Each digit of a toy gripping hand needs a smooth fingertip in which its pull line ends. The part closes a flexible tube, 15 mm outside and 12.4 mm inside. With the tube's end as zero, the side walls reach 0, while the wall on the palm side stops 1.8 mm below it. The back of the tube is open over the last 4.7 mm, beyond 3.5 mm from the axis. The line is 0.6 mm nylon. It comes up inside the tube from the palm side, at a changing angle as the digit bends, and pulls with up to 40 N. With the last joint fully bent, 70°, it comes from a point 7.9 mm off the axis and 5.7 mm below zero. A child fits the part and ties off the line without tools, and the part must stay put and not turn in the meantime. Plan for 250,000 a year, used indoors.

A knot is the simplest end for a line that a child ties, so the cap is a hard stop for one. ABS is stiff enough. Even a small knot, 1.8 mm wide, under 40 N shears the floor at about 40 / (π × 1.8 × 1.1) = 6 MPa.

The floor is 1.3 mm thick with a 1 mm hole, rounded to R0.9 underneath, where the line turns. Above it a recess 5 mm wide takes the knot. At full bend the line also turns over the spigot's mouth: drawn straight to the hole, it would cross there 7.9 × 7.6 / 8.6 = 7.0 mm from the axis, but the hollow's radius is only 4.9 mm. Left sharp, that inner edge could cut into the line, so it is rounded to R0.8.

The spigot is 12.2 mm across and 4.7 mm long. Three of its five ribs bear on the tube and make it 0.4 mm tight in the bore, enough to hold until the line draws it in. Two skirts take the tube's side walls between them and stop the cap turning; the longer one, 4.3 mm, fills the open back.

Skirts, ribs and hollow all face the tube, so the cap is injection moulded along its axis, parted at the shoulder, without slides.

CAD program (CadQuery, mm):

```python
"""End cap. A hollow dome with a recess for the knot. The spigot runs through the tip's band, and two skirts take the tube's
ears between them; the longer one fills the tip's open back."""

import math
import cadquery as cq

DRAFT = 1
PLAY = 0.2  # between pieces that slide together; in a round seat, on the diameter
LEAD_IN = 0.5
ROOT_R = 0.5  # inside corners
TUBE_R, BORE_R = 7.5, 6.2
ROOT_L, LINK_L = 34.5, 26
TIP_L = 11.5
HINGES = [ROOT_L + k * LINK_L for k in range(3)]
TUBE_L = HINGES[-1] + TIP_L
SHOULDER = 3.5  # the side walls end this far from the axis wherever the tube is open
TIP_BAND = (HINGES[-1] + 6.8, TUBE_L)
EAR_L = 1.8  # the side walls run on beyond the tip's band, as tenons for the cap
CAP_COLLAR, CAP_DOME = 0.5, 6.2
SPIGOT_L, SPIGOT_T = 4.7, 1.2
SPIGOT_DRAFT = 0.6  # its ribs stay parallel
SPIGOT_MOUTH_R = 0.8  # inside, where the line bears when the last joint is well bent
CAP_RIBS, CAP_RIB_R, CAP_GRIP = 5, 0.6, 0.4  # ribs on the spigot, this much tight on the diameter
KNOT_D, KNOT_Z, CAP_FLOOR, CAP_HOLE, CAP_HOLE_R = 5, 4.2, 1.3, 1, 0.9
SPIGOT_R = BORE_R - PLAY / 2


def tan(angle):
    return math.tan(math.radians(angle))


def cone(bottom_r, top_r, length):
    """A cone that hangs down from the XY plane."""
    return cq.Workplane(obj=cq.Solid.makeCone(bottom_r, top_r, length, cq.Vector(0, 0, -length)))


def spigot(length):
    """A ribbed plug with a 30 degree lead-in."""
    nose_r = SPIGOT_R - LEAD_IN / 2
    ribs = (
        cq.Workplane("XY")
        .polarArray(BORE_R + CAP_GRIP / 2 - CAP_RIB_R, 90, 360, CAP_RIBS)
        .circle(CAP_RIB_R)
        .extrude(-length)
    )
    return (
        cone(SPIGOT_R - length * tan(SPIGOT_DRAFT), SPIGOT_R, length)
        .union(ribs)
        .intersect(cone(nose_r, nose_r + length * tan(30), length))
    )


def skirt(length, way, y):
    """The cap's side, carried down over the spigot beyond y on the palm side (1) or the back (-1), with lead-ins for the ears."""
    points = [(y, 0), (y, LEAD_IN - length), (y + LEAD_IN, -length), (TUBE_R + 1, -length), (TUBE_R + 1, 0)]
    side = cq.Workplane("YZ").polyline([(way * u, z) for u, z in points]).close().extrude(TUBE_R + 1, both=True)
    return cone(TUBE_R - length * tan(DRAFT), TUBE_R, length).intersect(side)


hollow_r = SPIGOT_R - SPIGOT_T
skirt_l = TUBE_L - TIP_BAND[0] - 2 * PLAY

roof = KNOT_Z - CAP_FLOOR
roof_r = hollow_r - (SPIGOT_L + roof) * tan(DRAFT)
hollows = (
    cq.Sketch()
    .polygon([
        (0, -SPIGOT_L),
        (hollow_r, -SPIGOT_L),
        (roof_r, roof),
        (CAP_HOLE / 2, roof),
        (CAP_HOLE / 2, KNOT_Z),
        (KNOT_D / 2, KNOT_Z),
        (KNOT_D / 2, KNOT_Z + TUBE_R),
        (0, KNOT_Z + TUBE_R),
        (0, -SPIGOT_L),
    ])
    .vertices(cq.NearestToPointSelector((roof_r, roof, 0)))
    .fillet(hollow_r / 2)
    .reset()
    .vertices(cq.NearestToPointSelector((KNOT_D / 2, KNOT_Z, 0)))
    .fillet(ROOT_R)
    .reset()
    .vertices(cq.NearestToPointSelector((CAP_HOLE / 2, roof, 0)))
    .fillet(CAP_HOLE_R)
    .reset()
)
hollow = cq.Workplane("XZ").placeSketch(hollows).revolve(360, (0, 0, 0), (0, 1, 0))

cap = (
    cq.Workplane("XZ")
    .lineTo(TUBE_R, 0)
    .lineTo(TUBE_R, CAP_COLLAR)
    .ellipseArc(TUBE_R, CAP_DOME, 0, 90)
    .close()
    .revolve(360, (0, 0, 0), (0, 1, 0))
    .union(spigot(SPIGOT_L))
    .union(skirt(skirt_l, -1, SHOULDER + PLAY / 2))
    .union(skirt(EAR_L, 1, SHOULDER))
    .cut(hollow)
    .faces("<Z")
    .edges(cq.selectors.RadiusNthSelector(0))
    .fillet(SPIGOT_MOUTH_R)
)

result = cap
```
